A motor driver board needs a carrier that also takes away its heat. The datum is the board's middle.

- Board: 76 x 200 mm, six M3 screws at ±32 across and at -94, 8 and 94 along. It stands on 3 mm spacers.
- Four transistors pass their heat down through a soft pad, 42 x 38, centred 28 along.
- The driver gives 20 A steadily and 60 A for ten seconds.
- Below is a 6 mm aluminium plate with M4 threads at ±43 across and ±75 along. It spreads the heat into the hull.
- Two units stand side by side, 100 apart.
- The compartment is closed but for a drain hole: no fan and no cooling air. The vehicle shakes.
- 120 a year.

In a closed compartment most of the heat has to leave through the plate below, so the part needs wide feet as well as fins. A stock finned profile in 6063-T6 has both, and 120 a year wouldn't repay an extrusion die of our own. It is sawn to the board's 200 mm, drilled and tapped.

The top is 5 mm thick under the transistors and spreads their heat to two legs. Legs and feet rest on the plate over 13 mm each side, 5,200 mm² in all. Seven fins, 15 deep and 2 thick, hang in the tunnel between and give 0.042 m² to the air inside.

It weighs about 0.41 kg and stores some 370 J for each degree, so even 100 W for ten seconds warms it by less than 3 K.

The M3 threads fall between the outer fins and the legs. The feet make it 96 wide, which leaves 4 mm to its neighbour.

CAD program (FreeCAD, mm):

```python
"""Heat sink. x and y run from the board's middle; z = 0 is the plate's top, 26 below the board's underside."""

import FreeCAD as App
import Part
from FreeCAD import Vector

CLEAR = {3: 3.2, 4: 4.5, 5: 5.5, 6: 6.6, 8: 9, 10: 11}  # clearance holes by thread
EAR_T = 3
BOARD_W = 76
BOARD_L = 200
BOARD_HOLES = [(s * 32, y) for s in (-1, 1) for y in (-94, 8, 94)]
SINK_W, SINK_H, SINK_TOP, FIN_T, FIN_H, FIN_PITCH, FINS = 96, 23, 5, 2, 15, 9, 7
SINK_HOLES = [(sx * 43, sy * 75) for sx in (-1, 1) for sy in (-1, 1)]


def sink_section():
    """A stock finned profile with two feet: across, up."""
    under, leg = SINK_H - SINK_TOP, BOARD_W / 2
    half = [(leg - EAR_T, under), (leg - EAR_T, 0), (SINK_W / 2, 0), (SINK_W / 2, EAR_T), (leg, EAR_T), (leg, SINK_H)]
    fins = [(FIN_PITCH * (i - FINS // 2) + u * FIN_T / 2, under - v * FIN_H) for i in range(FINS) for u, v in ((-1, 0), (-1, 1), (1, 1), (1, 0))]
    return fins + half + [(-x, z) for x, z in reversed(half)]


points = [Vector(x, -BOARD_L / 2, z) for x, z in sink_section()]
sink = Part.Face(Part.makePolygon(points + points[:1])).extrude(Vector(0, BOARD_L, 0))

holes = [Part.makeCylinder(3 / 2, SINK_H + 2, Vector(x, y, -1)) for x, y in BOARD_HOLES]  # M3
holes += [Part.makeCylinder(CLEAR[4] / 2, SINK_H + 2, Vector(x, y, -1)) for x, y in SINK_HOLES]

result = sink.cut(holes)
Part.show(result)
```
